An emergency stop button sits in the roof of a robot's rear housing strip, a 3 mm ASA shell. Two of these parts, one each side of the button, must support the shell. Heights are from the floor, distances rearward from the drive axle.
- Shell, inner face: the rear wall leans from 364 mm at the deck to 342 mm at height 618. The roof's underside runs from height 622 at 205 mm to 629 at 332 mm.
- Deck: top at height 222.
- Collar: in front of these parts the roof rises into a collar, which rests on the aluminium foot plate of a tower at height 639 and is screwed to it at 183 mm.
- Button: at 275 mm, pushed with 250 N, half to each part.
- Fan panel: rear face at 330 mm, top at height 582. Between panel and shell lies a filter mat 125 mm wide; air must not slip past its sides.
- The strip comes off with these parts in it.
- 800 a year.

The part supports the roof and closes the side of the air duct, and one flat plate on edge can do both. I mill it from 5 mm ABS sheet, because a laser melts ABS and drives poisonous fumes out of it, and bond it into the ASA shell; the two plastics bond well, and 5 mm gives the glue a usable edge. The outline follows the shell's inner face with a thin glue line. The cutter leaves its radius in the one inner corner, which lies 10 mm above the fan panel and touches nothing.

One leg runs down the rear wall to 0.5 mm above the deck, so a hard push ends on metal. Its front edge stops 1.5 mm behind the fan panel. That nearly closes the duct beside the mat, and the strip can still be drawn off. But no air may pass there, and the bare edge would leave a slot 1.5 mm wide and about 360 mm high. So I stick a self-adhesive strip of soft foam, 5 mm wide and 3 mm thick, along this edge, from its foot to the top of the panel; the panel squeezes it to half.

The other leg runs forward under the roof, past the button. It is 10 mm deep at its tip and deepens toward the wall. Below the button it is about 26 mm deep. With the roof resting on the collar at 183 mm and on the rear wall at 342 mm, 125 N there makes roughly 4,800 N mm, or 9 MPa. At the shallow tip about 1,200 N mm is left, which makes 14 MPa, the most in the part; ABS yields at about 40 MPa.

CAD program (build123d, mm):

```python
"""Rear rib, bonded on edge inside the rear strip; two of them also form the sides of the air duct behind the fan panel.

The part is drawn lying flat: x is the distance rearward from the drive axle, y the height from the floor.
"""

import functools
import math
from build123d import *

MAX_Z = (Align.CENTER, Align.CENTER, Align.MAX)
UP = (0, 0, 1)
LEFT = (1, 0, 0)
REAR = (0, 1, 0)
LENGTH = 750
HOUSING_Z = 215
DECK_Z, DECK_T = 216, 6
DECK_TOP = DECK_Z + DECK_T
COLLAR_Z = 642
TOWER_Y = 45
SHELL = 3
LEAN_ANGLE = 3.2
LEAN = math.tan(math.radians(LEAN_ANGLE))
HOUSING_PLAN = (266, 366, 368, 1200, 155, 3000, 30)
ROOF = [(-400, 409), (-306, 466), (-165, 534), (-15, 586), (145, 619), (300, 632), (400, 634)]  # y, z along the middle
ROOF_CROWN, ROOF_SPAN, ROOF_EDGE = 13, 300, 10
COLLAR_R, COLLAR_ANGLE, COLLAR_EDGE, COLLAR_DEPTH = 162, 27, 6, 135
GLUE_LINE = 0.1
REAR_RIB_X = 66
RIB_T = 5
RIB_D = 20
PANEL_Y = 330
PANEL_TOP = 582


def plan(sizes, inset=0, lean=0):
    """An outline in plan: bowed ends, straight sides, round corners. Lean moves the walls in and keeps the corners' radii."""
    half, front, rear, front_arc, front_r, rear_arc, rear_r = sizes
    with BuildSketch() as outline:
        Rectangle(2 * (half - inset - lean), 2 * LENGTH)
        with Locations((0, front_arc - front)):
            Circle(front_arc - inset - lean, mode=Mode.INTERSECT)
        with Locations((0, rear - rear_arc)):
            Circle(rear_arc - inset - lean, mode=Mode.INTERSECT)
        fillet(outline.vertices().group_by(Axis.Y)[-1], rear_r - inset)
        fillet(outline.vertices().group_by(Axis.Y)[0], front_r - inset)
    return outline.sketch


@functools.cache
def roof_plane(y):
    """The plane that touches the roof on its middle line."""
    line = Edge.make_spline([Vector(0, *p) for p in ROOF])
    low, high = 0, 1
    for _ in range(30):
        middle = (low + high) / 2
        low, high = (middle, high) if (line @ middle).Y < y else (low, middle)
    return Plane(line @ low, LEFT, Vector(LEFT).cross(line % low))


@functools.cache
def housing_body(wall=0):
    """The housing as one solid, run on below its rim; with a wall, the room inside it."""
    with BuildPart() as sky:
        for x, drop in ((-ROOF_SPAN, ROOF_CROWN), (0, 0), (ROOF_SPAN, ROOF_CROWN)):
            with BuildSketch(Plane.YZ.offset(x)):
                with BuildLine():
                    points = [(p.Y, p.Z - drop) for p in (roof_plane(y).offset(-wall).origin for y, z in ROOF)]
                    Spline(*points)
                    Polyline(points[-1], (points[-1][0], 2 * COLLAR_Z), (points[0][0], 2 * COLLAR_Z), points[0])
                make_face()
        loft()
    with BuildPart() as collar:
        slope = math.tan(math.radians(COLLAR_ANGLE))
        top_r = COLLAR_R + wall * (slope - math.hypot(1, slope))
        with Locations((0, TOWER_Y, COLLAR_Z - wall)):
            Cone(top_r + COLLAR_DEPTH * slope, top_r, COLLAR_DEPTH, align=MAX_Z, rotation=(0, 0, 90))
        fillet(collar.edges().group_by(Axis.Z)[-1], COLLAR_EDGE - wall)
    with BuildPart() as body:
        for z in (HOUSING_Z - 30, COLLAR_Z + 10):
            with BuildSketch(Plane.XY.offset(z)):
                add(plan(HOUSING_PLAN, wall, LEAN * (z - HOUSING_Z)))
        loft(ruled=True)
        add(sky.part, mode=Mode.SUBTRACT)
        fillet(body.faces().sort_by(Axis.Z)[-1].edges(), ROOF_EDGE - wall)
        add(collar.part)
    return body.part


def under_skin(x, y, z, way):
    """Where a line in the outer plane of a rib at x comes to the glue line under the housing, as (y, z)."""
    line = Axis((x + RIB_T / 2, y, z), way)
    at = max((hit for hit, _ in housing_body(SHELL).find_intersection_points(line)), key=line.direction.dot) - line.direction * 2 * GLUE_LINE
    return Vector(at.Y, at.Z)


wall = [under_skin(REAR_RIB_X, 0, z, REAR) for z in (DECK_TOP + 0.5, 618)]
roof = [under_skin(REAR_RIB_X, y, DECK_TOP, UP) for y in (205, 270, 332)]
edge = PANEL_Y + 1.5  # a foam strip, 5 wide and 3 thick, is stuck on this edge and fills the gap to the panel
with BuildPart() as rib:
    with BuildSketch():
        with BuildLine():
            Polyline(roof[0], roof[0] - (0, RIB_D / 2), (edge, PANEL_TOP + 10), (edge, wall[0].Y), *wall, roof[-1])
            ThreePointArc(*roof)
        make_face()
    extrude(amount=RIB_T, dir=UP)

result = rib.part
```
